To change a welding torch's neck, the operator undoes one nut at the wire drive. Distances are forward from the end face of the drive's outlet.

- Outlet: M42 × 1.5 outside thread, reaching 12 mm back from the end face.
- The neck wears an insulating sleeve. Its flange is 39.5 mm across with its front face at 9.5 mm; ahead of it the sleeve is 26 mm across. The nut must press on that front face and draw the neck home.
- It goes on from the torch's tip, over a neck bent by 24° at 130 mm radius and 19 mm thick.
- Tightened with a hand spanner to 30 N m, many times, among spatter.
- 3,000 a year.

A nut that is undone often should not seize on its thread, so I choose brass. C360 also cuts freely, which suits a piece that is mostly turning and threading from hollow bar.

It reaches 8 mm back over the outlet's thread and 13 mm forward, 21 mm in all. A 40.5 mm bore clears the sleeve's flange. At the front a 3.5 mm lip closes to 26.5 mm, which passes the sleeve and presses on its flange. As only this short lip is narrow, the nut slides round the bent neck.

At 30 N m the nut pulls with about 30 / (0.2 × 0.042) = 3.6 kN. The lip sees 3,600 / 445 = 8 MPa in shear.

The outside is 50 mm, which leaves 4 mm of wall over the thread. Two flats, 46 mm apart and 10 mm long, take the spanner at the front end. The nut is painted black.

CAD program (FreeCAD, mm):

```python
"""Union nut. z points forward, to the torch's tip; the outlet's end face is at z = 14."""

import FreeCAD as App
import Part
from FreeCAD import Vector

OUTLET_END, OUTLET_THREAD, OUTLET_PITCH = 14, 42, 1.5
PLUG_COLLAR = (OUTLET_END + 0.5, OUTLET_END + 5.5)
SLEEVE_FLANGE = PLUG_COLLAR[1] + 4
NUT_FLATS = 46

start, end = 6, SLEEVE_FLANGE + 3.5
d, bore, core = 50, 26.5, OUTLET_THREAD - OUTLET_PITCH
edge = 1

# (diameter, height) points, with a chamfer on each square outside corner
profile = [
    (d - 2 * edge, start),
    (d, start + edge),
    (d, end - edge),
    (d - 2 * edge, end),
    (bore + 2 * edge, end),
    (bore, end - edge),
    (bore, SLEEVE_FLANGE + edge),
    (bore + 2 * edge, SLEEVE_FLANGE),
    (core, SLEEVE_FLANGE),
    (core, 7),
    (OUTLET_THREAD + 0.5, start),
]
points = [Vector(diameter / 2, 0, z) for diameter, z in profile]
half = Part.Face(Part.makePolygon(points + points[:1]))
piece = half.revolve(Vector(0, 0, 0), Vector(0, 0, 1), 360)

# thread
thread = Part.makeCylinder(OUTLET_THREAD / 2, OUTLET_END + 2 - start, Vector(0, 0, start))
piece = piece.cut(thread)

# spanner flats
for y in (-NUT_FLATS / 2 - 12, NUT_FLATS / 2):
    piece = piece.cut(Part.makeBox(36, 12, 11, Vector(-18, y, SLEEVE_FLANGE - 6.5)))

result = piece.removeSplitter()
Part.show(result)
```
